The back-stay of a ram post on a ship's deck ends on a flat foot plate. Side plates must carry its force into that foot.

Datum: the point where the stay's centreline meets the foot's top face; y runs towards the post.

- The stay is a box section, 200 mm wide and 250 mm deep, rising at 35° towards the post.
- The foot plate reaches from y = -462 to 738 and is 480 mm wide. Its M24 bolts stand 190 mm to each side of the centreline, from y = -407 to 293, and need a socket.
- The stay pulls with 1,130 kN in work, and with 2,150 kN when the ram's valves hold their highest pressure.
- Weather deck, painted steel.
- Two per stay, four a year.

The pull has to leave the stay's two flat sides and spread along the foot, so I put one upright plate against each side. Each is cut from 20 mm S355 and welded to both.

The base is 1,150 mm long, nearly the whole foot. At 2,150 kN the upward part is 1,233 kN and the part along the deck 1,761 kN. Over 2 × 1,150 × 20 mm that makes 27 MPa of tension and 38 MPa of shear on average, even if the stay's own end weld is ignored. The stay's line meets the base 133 mm behind its middle, which raises the tension to about 45 MPa at the heel; S355 carries that easily.

The top edge climbs with the stay: 40 mm high at the heel, 170 mm near the datum, 587 mm at the toe's rounded corner. So the plate is deep where the stay has risen from the foot, and carries little idle steel behind it.

Its outer face lies 120 mm from the centreline. That leaves about 50 mm to the corners of the bolt heads, room enough for a socket.

The part in OpenSCAD (millimetres):

```openscad
// Strut gusset, drawn flat: x is the brief's y, y is up, and the brief's datum lies at (-4188, 1000).

$fn = 96;

CHEEK_T = 40;
STRUT_PIN = [-1660, 2770];
STRUT_ANGLE = 35;
FOUNDATION_Z = 960;
BASE_Z = FOUNDATION_Z + CHEEK_T;
STRUT_HEEL = round(STRUT_PIN[0] - (STRUT_PIN[1] - FOUNDATION_Z) / tan(STRUT_ANGLE));
STRUT_FOOT = [-4650, -3450];
LUG_T = 20;

heel = STRUT_FOOT[0] + 20;
toe = STRUT_FOOT[1] - 30;

tip = [toe, BASE_Z + 620];
tip_r = 40;
shoulder = [toe - 140, BASE_Z + 530];

// The tip's round touches the upright toe edge and the slope down to the shoulder.
slope = atan2(tip[1] - shoulder[1], tip[0] - shoulder[0]);
tip_centre = [toe - tip_r, tip[1] - tip_r / tan((90 - slope) / 2)];
steps = ceil($fn * (90 + slope) / 360);

linear_extrude(LUG_T)
    polygon(concat(
        [[heel, BASE_Z], [toe, BASE_Z]],
        [for (i = [0:steps])
            let (a = (90 + slope) * i / steps)
            tip_centre + tip_r * [cos(a), sin(a)]],
        [shoulder, [STRUT_HEEL, BASE_Z + 170], [heel, BASE_Z + 40]]
    ));
```
